At the elbow of a two-link wafer robot, the upper link turns about a part fixed in the lower link. That part also holds one end of the belt that steers the wrist, and passes vacuum upward.

Heights are from the lower link's underside, in mm.

1. The link's hole has flat sides 10.43 apart from 0 to 5.5, then is 12 round up to 8.5, where a bearing's inner ring rests.
2. Two 12 x 21 x 5 bearings lie at 8.5 to 13.5 and 21.5 to 26.5, with a spacer between. Their inner rings must be clamped.
3. An HTD 3M belt, 6 wide, centred at 31.7, runs to a 48-tooth wrist pulley. The wrist must turn half as far as the elbow.
4. An M5 vacuum fitting enters from below. A 2 mm pipe leaves the top.
5. There is room 5 below the link, 20 across.
6. The tipping moment is 2 N m.
7. The hand's heading must not depend on how the part is inserted.
8. 60 a year.

I combine axle, belt pulley and air passage in one turned piece of 303, which machines well and resists rust. Flats and teeth are milled afterwards.

Half the wrist pulley's count gives 24 teeth. They are cut in a 22.2 head, 7.8 high for the 6 mm belt. The count is even, so the part can enter its slot either way round with the teeth in the same place.

A 14.4 shoulder under the head presses on the upper inner ring. An M10 x 0.75 thread at the foot takes a thin lock nut, which clamps bearings, spacer and link together. Flats 10.4 across leave 0.03 of play in the slot. They are 6 long, so the post can turn 0.29 degree either way, and the hand half of that. To keep this out of the hand's heading, the post is held clockwise, seen from below, against the slot while the nut is tightened. The nut drags it the same way.

The foot is threaded M5. A 2.5 bore leads up from it and narrows to 2.05 for the pipe. The weakest section is the 8.8 neck round the M5 hole: 2000 N mm / 60 mm³ = 33 MPa. The nut's pull adds to this: tightened to 4 N m it is about 2000 N, and 2000 N / 41 mm² = 49 MPa. The sum of 82 MPa is low for this steel, which yields at about 200.

CAD program (build123d, mm):

```python
"""Elbow post. The solid's z = 0 is its foot, 4.5 below the lower link's underside.
The constants give heights in the robot, where that underside lies at 275.5."""

import math
from collections import namedtuple
from build123d import *

COLUMN_X, COLUMN_Y = -78, 190  # the turn axis
TURN = 2
FOLD = 3
LINK = 150  # shoulder to elbow, and elbow to wrist
LOWER_KEEL_Z = 275.5
ELBOW_BEARING_Z = (284, 297)
POST_FOOT_Z, POST_FLATS, POST_FLATS_Z, POST_HEAD_Z = 271, 10.4, 281, (303.7, 311.5)
POST_KEY_LEAD_IN = 1.1
POST_TEETH = 24
Profile = namedtuple("Profile", "name pitch back land groove depth tooth")  # ISO 13050; tooth: the belt's half widths by depth
HTD3 = Profile("HTD 3M", 3, 0.8, 0.38, 2, 1.28, [(0.95, 0), (0.45, 1.1)])
Pipe = namedtuple("Pipe", "d r end legs")  # a capillary that starts along x and bends toward y; each leg is a straight, a turn about it, and a bend
PIPE_PLAY = 0.05
ELBOW_PIPE = Pipe(2, 3, 4, [(8, 0, 90), (4, 90, 135)])
PITCH = {2: 0.4, 2.5: 0.45, 3: 0.5, 4: 0.7, 5: 0.8, 6: 1, 8: 1.25}
BEARINGS = {  # bore, outside, width, name, grams
    "Track": (10, 22, 6, "angular contact bearing 7900, 10 x 22 x 6", 9), "Tail": (8, 22, 7, "ball bearing 608ZZ, 8 x 22 x 7", 12),
    "Lift": (6, 15, 5, "angular contact bearing 719/6, 6 x 15 x 5", 4), "Reach": (12, 21, 5, "sealed ball bearing 6801-2RS, 12 x 21 x 5", 6),
    "Shoulder": (25, 37, 7, "angular contact bearing 7805, 25 x 37 x 7", 21), "Elbow": (12, 21, 5, "ball bearing 6801ZZ, 12 x 21 x 5", 6),
    "Wrist": (20, 27, 4, "ball bearing 6704ZZ, 20 x 27 x 4", 5), "Idler": (10, 15, 4, "ball bearing 6700ZZ, 10 x 15 x 4", 1.9),
    "Lower idler": (15, 28, 7, "ball bearing 6902ZZ, 15 x 28 x 7", 16)}
Z = (0, 0, 1)


def up(z):
    return Pos(0, 0, z)


def spun(angle):
    return Rot(0, 0, angle)


FLIP = Rot(180, 0, 0)
AXIS = Pos(COLUMN_X, COLUMN_Y, 0)
TURRET = AXIS * spun(TURN)
LOWER = TURRET * spun(-90 - FOLD)
ELBOW = LOWER * Pos(LINK, 0, 0)
ELBOW_POST_AT = ELBOW * up(POST_FOOT_Z)
FITTING_AT = ELBOW * up(POST_FOOT_Z) * spun(-90) * FLIP
HIGH = (Align.CENTER, Align.CENTER, Align.MAX)
ADD, CUT = Mode.ADD, Mode.SUBTRACT


def outline(points):
    """A polygon; a third number rounds that corner."""
    with BuildSketch(mode=Mode.PRIVATE) as sketch:
        with BuildLine():
            Polyline(*[p[:2] for p in points], close=True)
        make_face()
        for x, y, r in (p for p in points if len(p) == 3):
            fillet(sketch.vertices().sort_by_distance((x, y, 0))[0], r)
    return sketch.sketch


def oblong(xs, ys, r=0):
    return outline([(x, y, r) if r else (x, y) for x, y in ((xs[0], ys[0]), (xs[1], ys[0]), (xs[1], ys[1]), (xs[0], ys[1]))])


def slot(a, b, width):
    return band([(*a, width / 2), (*b, width / 2)])


def wraps(wheels):
    """For a band that runs anticlockwise round wheels (x, y, r; r < 0 presses on its back): its headings into and out of each."""
    out = [math.atan2(b[1] - a[1], b[0] - a[0]) - math.asin((b[2] - a[2]) / math.dist(a[:2], b[:2])) for a, b in zip(wheels, wheels[1:] + wheels[:1])]
    return [(a, a + math.copysign((b - a) * math.copysign(1, w[2]) % math.tau, w[2])) for a, b, w in zip(out[-1:] + out, out, wheels)]


def rim(wheel, heading, beyond=0):
    return wheel[0] + (wheel[2] + beyond) * math.sin(heading), wheel[1] - (wheel[2] + beyond) * math.cos(heading)


def band(wheels, beyond=0):
    """The face inside a band round the wheels: arcs and their tangents."""
    arcs = [[rim(w, h, beyond) for h in (a, (a + b) / 2, b)] for w, (a, b) in zip(wheels, wraps(wheels))]
    edges = [e for arc, after in zip(arcs, arcs[1:] + arcs[:1]) for e in (Edge.make_three_point_arc(*arc), Edge.make_line(arc[2], after[0]))]
    return Face(Wire(edges))


def prism(sketch, z0, z1, mode=ADD):
    extrude(up(z0) * sketch, amount=z1 - z0, dir=Z, mode=mode)


def turned(profile, base=0, mode=ADD):
    """Revolves a profile of (diameter, height); a third number chamfers that corner."""
    points = []
    for before, corner, after in zip(profile[-1:] + profile, profile, profile[1:] + profile[:1]):
        here = Vector(corner[0] / 2, corner[1] - base)
        points += [here + (Vector(p[0] / 2, p[1] - base) - here).normalized() * corner[2] for p in (before, after)] if len(corner) == 3 else [here]
    revolve(Plane.XZ * outline([(p.X, p.Y) for p in points]), axis=Axis.Z, mode=mode)


def local(at, places):
    return Locations(*[at.inverse() * p for p in places])


def thread(d, depth, through=False):
    """A tapped hole under each place; a blind one is drilled two pitches deeper."""
    Cylinder(d / 2, depth, align=HIGH, mode=CUT)
    if not through:
        Cylinder((d - PITCH[d]) / 2, depth + 2 * PITCH[d], align=HIGH, mode=CUT)


def pitch_radius(teeth, profile=HTD3):
    return teeth * profile.pitch / math.tau


def tip_d(teeth, profile=HTD3):
    return round(2 * (pitch_radius(teeth, profile) - profile.land), 2)


def groove_radius(teeth, profile=HTD3):
    return tip_d(teeth, profile) / 2 - profile.depth + profile.groove / 2


def grooves(teeth, z0, z1, phase=0, profile=HTD3):
    groove = slot((groove_radius(teeth, profile), 0), (tip_d(teeth, profile) / 2 + 0.3, 0), profile.groove)
    prism(Sketch([spun(phase + 360 * k / teeth) * groove for k in range(teeth)]), z0, z1, CUT)


def flats(across, z0, z1):
    for side in ((across / 2, across), (-across, -across / 2)):
        prism(oblong((-across, across), side), z0, z1, CUT)


POST_THREAD, POST_RELIEF, POST_BORE, POST_BORE_Z, POST_PORT = (10, 0.75), (8.8, 1.5), 2.5, 295, 5

(low, top), shank, tip, seat = POST_HEAD_Z, BEARINGS["Elbow"][0], tip_d(POST_TEETH), ELBOW_BEARING_Z[1] + BEARINGS["Elbow"][2]
relief, d, neck, port = LOWER_KEEL_Z + POST_RELIEF[1], POST_THREAD[0], POST_RELIEF[0], ELBOW_PIPE.d + PIPE_PLAY
with BuildPart() as post:
    turned([(POST_BORE, POST_FOOT_Z), (d, POST_FOOT_Z, 0.5), (d, LOWER_KEEL_Z), (neck, LOWER_KEEL_Z), (neck, relief), (shank, relief, POST_KEY_LEAD_IN), (shank, seat), (14.4, seat), (14.4, low),
            (tip, low), (tip, top), (port, top), (port, POST_BORE_Z), (POST_BORE, POST_BORE_Z)], POST_FOOT_Z)
    grooves(POST_TEETH, low - POST_FOOT_Z, top - POST_FOOT_Z)
    flats(POST_FLATS, relief - POST_FOOT_Z, POST_FLATS_Z + 0.3 - POST_FOOT_Z)
    with local(ELBOW_POST_AT, [FITTING_AT]):
        thread(POST_PORT, 5.5)

result = post.part
```
